The leg of a roll-cage carrier stands on a rocking bogie. One pivot on each side joins the bogie to the leg's rail. Datum: the pivot axis and the rail's inner face.

- Rail: 25.4 thick, with a seat milled 5 deep into its inner face. The seat is 48.2 wide, open at the bottom, and its flat ceiling lies 21 above the axis.
- Two M8 screws come through the rail from outside, at ±13 along the rail, level with the axis. They reach 14.6 past the seat's floor.
- Bogie side plate: 12.7 thick, its near face 1.9 from the rail. It holds a plain bush, 40 bore and 12 long.
- Load: 3 kN upward from the floor, with shocks; rocking ±7°.
- The bogie is offered up from below with its pivots already in place.
- Wet floor.
- Needed: 90 a year.

Two M8 screws should not carry a wheel load in shear, so the pivot passes it to the rail directly. The flange is 48 in diameter with one flat, 21 above the axis, that bears on the ceiling of the seat. The flat is 23 wide and 5 of its depth is in the seat: 3,000 N over 116 mm² is 26 MPa. The screws keep the pivot from dropping out and from tilting, since the bush lies about 10 further in than the seat. The flat also stops it turning.

The flange is 6 thick, so it stands 1 proud of the rail and keeps the bogie's side plate from rubbing there. The pin is 39.94 in diameter, a running fit in the 40 bush, where the pressure is 3,000 / (40 × 12) = 6.3 MPa. It ends flush with the far side of the plate and has a 1 mm chamfer for entry.

I turn it in one piece from stainless 1.4057, mill the flat, and tap both M8 holes right through its 19.6 mm length. Blackened C45 does not suit the wet floor: the thin black layer wears off in the bush, and the pin would rust, score the bush and in time seize in it. The stainless steel needs no coating that could wear off. It is bought as quenched and tempered bar, so no heat treatment follows the turning.

CAD program (CadQuery, mm):

```python
"""Trunnion, of stainless 1.4057, quenched and tempered, uncoated."""

import cadquery as cq

T25 = 25.4

LEG_HALF = 130
LEG_IN = LEG_HALF - T25
TRUNNION_D = 40
TRUNNION_SCREWS = [(-13, 0), (13, 0)]
TRUNNION_FLANGE = 48
TRUNNION_FLAT = 21
TRUNNION_SEAT = 5
TRUNNION_COLLAR = 1
ROLLER_W = 70
SPACER_L = 10
ROCKER_IN = ROLLER_W + 2 * SPACER_L


def trunnion():
    """The bogie rocks on two of these; the flat of the flange bears in the rail's seat, and the screws only hold it there.
    z = 0 is the back of the flange, on the seat's floor, 5 outside the rail's inner face; +z points into the bogie, x runs along the rail, +y is up."""
    collar, length = TRUNNION_SEAT + TRUNNION_COLLAR, LEG_IN + TRUNNION_SEAT - ROCKER_IN
    flat = (
        cq.Workplane("XY")
        .box(2 * TRUNNION_D, TRUNNION_D - TRUNNION_FLAT, collar, centered=(True, False, False))
        .translate((0, TRUNNION_FLAT, 0))
    )
    return (
        cq.Workplane("XY")
        .circle(TRUNNION_FLANGE / 2)
        .extrude(collar)
        .faces(">Z")
        .workplane()
        .circle((TRUNNION_D - 0.06) / 2)
        .extrude(length - collar)
        .faces(">Z")
        .edges()
        .chamfer(1)
        .faces(">Z")
        .workplane(origin=(0, 0, 0))
        .pushPoints(TRUNNION_SCREWS)
        .hole(8)
        .cut(flat)
    )


result = trunnion()
```
